Four of these carry the cleaning sleeves of an underwater hull crawler and turn with its tracks. Lengths count from one end face, 0; the other end is at 154 mm.

- Each end takes a spigot up to 17 mm long, 26.4 mm across at the end face and narrowing to 26.0 mm at 16 mm depth, with two opposite keys 6 mm wide, narrowing to 5.7 mm, up to 12.5 mm long and 30 mm across.
- Slit foam discs, 90 mm across, slide on from the far end and must turn with the part. Bore 31.6 mm, two keyways 4 mm wide and 45 mm across. The stack is 120 mm thick, each of five discs up to 0.5 mm over.
- A washer of 31 mm bore lies from 151 to 154 mm and must not clamp the foam.
- A rubber sleeve, 87.8 mm bore, stretches over the assembly from 17 to 89 mm.
- On two of the four, a track runs 1 mm beyond face 0, its band between radii 51.6 and 56.6 mm. It must not wander inward. The hull is at radius 62.8 mm.
- Peak torque 6 N·m; sea water; 1,200 a year.

At 1,200 a year, with key slots, ribs and a flange in one piece, injection moulding in ASA pays.

A tube carries the foam. It is 30.6 mm across at the free end and thickens with the 0.6° draft to 33.2 mm at the root, where the slit discs open slightly. Two ribs, 4 mm wide at the root and reaching 22 mm radius, turn the discs. The ribs end at 151 mm, so the washer seats on them and not on the foam. The room for the discs is 123 mm, which takes the stack even with all five 0.5 mm over.

Face 0 has a lip of 58 mm radius, 2.5 mm thick. It covers the full edge of the track's band and stays 4.8 mm off the hull. Behind it, a hollow drum of 45 mm radius supports the start of the rubber sleeve level with the foam.

Both ends have the same key slots. At 6 N·m each key presses with about 210 N on 12 x 1.7 mm, or 10 MPa.

CAD program (CadQuery, mm):

```python
"""Half roller. The notched white flange and the tube that carries the foam discs; either end takes a keyed spigot. Face 0 lies at z = 3, and the other end at z = 157.

On two of the four the flange's lip keeps the track from running inward, as the washer at the other end does on the other two."""

import math
import cadquery as cq

DRAFT = 0.6  # degrees, on moulded walls
SLOPE = math.tan(math.radians(DRAFT))
HUB_X = 3
WRAP_X = 20
SEPARATOR_X = 154
WHEEL_X = 157
HUB_R = 54
HUB_NOTCHES = 16
SEPARATOR_R = 58
GUIDE_LIP = 2.5
FLOAT_R, FLOATS, TUBE_R, TUBE_BORE_R = 45, (25, 25, 25, 25, 20), 15.3, 13.3
FLOAT_PLAY = 3  # end room of the stack: each foam disc may be 0.5 over its thickness
FLOAT_X = SEPARATOR_X - sum(FLOATS) - FLOAT_PLAY
KEY_WIDTH = 6
SLOT_DEPTH = 12.5
SPLINE_R = 22
SPLINE_WIDTH = 4


def turned(points):
    """A round piece from the corner points (radius, z) of its half section."""
    return cq.Workplane("XZ").polyline(points).close().revolve(360, (0, 0, 0), (0, 1, 0))


def cone(bottom, top, height, z):
    """A cone standing on height z."""
    return cq.Workplane(obj=cq.Solid.makeCone(bottom, top, height, cq.Vector(0, 0, z), cq.Vector(0, 0, 1)))


def peg(radius, height, z):
    """A round boss with draft, from its root on height z."""
    return cone(radius, radius - height * SLOPE, height, z)


def bar(length, width, root, tip, less):
    """A bar along x from height root to height tip, where each side stands in by less."""
    return (
        cq.Workplane(origin=(0, 0, root))
        .rect(length, width)
        .workplane(offset=tip - root)
        .rect(length - 2 * less, width - 2 * less)
        .loft(ruled=True)
    )


def rib(length, thickness, root, tip):
    """A rib along x with draft all round."""
    return bar(length, thickness, root, tip, abs(tip - root) * SLOPE * 1.2)


def notched(radius, count, depth, mouth, floor, root, tip):
    """A drum with cross grooves, drafted from height root up to height tip."""
    def groove(z):
        more, flare = (z - root) * SLOPE, (mouth - floor) / 2 / depth
        half = [(radius - depth - more, floor / 2 + more), (radius + 1 - more, mouth / 2 + flare + more)]
        return [*((x, -y) for x, y in half), *reversed(half)]
    cutter = (
        cq.Workplane(origin=(0, 0, root - 1))
        .polyline(groove(root - 1)).close()
        .workplane(offset=tip - root + 2)
        .polyline(groove(tip + 1)).close()
        .loft(ruled=True)
    )
    drum = peg(radius, tip - root, root)
    for i in range(count):
        drum = drum.cut(cutter.rotate((0, 0, 0), (0, 0, 1), i * 360 / count))
    return drum


web, taper = FLOAT_X - 2.5, (WHEEL_X - FLOAT_X) * SLOPE
flange = notched(HUB_R - 0.1, HUB_NOTCHES, 1.2, 6, 4, HUB_X + 7, WRAP_X)
roller = (
    cone(HUB_R + 0.1, HUB_R - 0.1, 7, HUB_X)
    .union(peg(SEPARATOR_R, GUIDE_LIP, HUB_X))
    .union(flange)
    .union(turned([(0, WRAP_X), (FLOAT_R, WRAP_X), (FLOAT_R - 0.15, FLOAT_X), (TUBE_R + taper, FLOAT_X), (TUBE_R, WHEEL_X), (0, WHEEL_X)]))
    .union(bar(SPLINE_WIDTH, 2 * SPLINE_R, FLOAT_X, SEPARATOR_X, taper))
    .cut(turned([(TUBE_R, HUB_X), (HUB_R - 3.1, HUB_X), (HUB_R - 3.3, WRAP_X - 2.5), (FLOAT_R - 2.5, WRAP_X - 2.5), (FLOAT_R - 2.7, web), (TUBE_R + 0.35, web)]))
    .cut(turned([(0, HUB_X), (TUBE_BORE_R, HUB_X), (TUBE_BORE_R - 0.33, FLOAT_X), (TUBE_BORE_R - taper, FLOAT_X), (TUBE_BORE_R, WHEEL_X), (0, WHEEL_X)]))
)
for mouth, floor in ((HUB_X, HUB_X + SLOT_DEPTH), (WHEEL_X, WHEEL_X - SLOT_DEPTH)):  # slots for the keys
    roller = roller.cut(rib(40, KEY_WIDTH + 0.3, mouth, floor))

result = roller
```
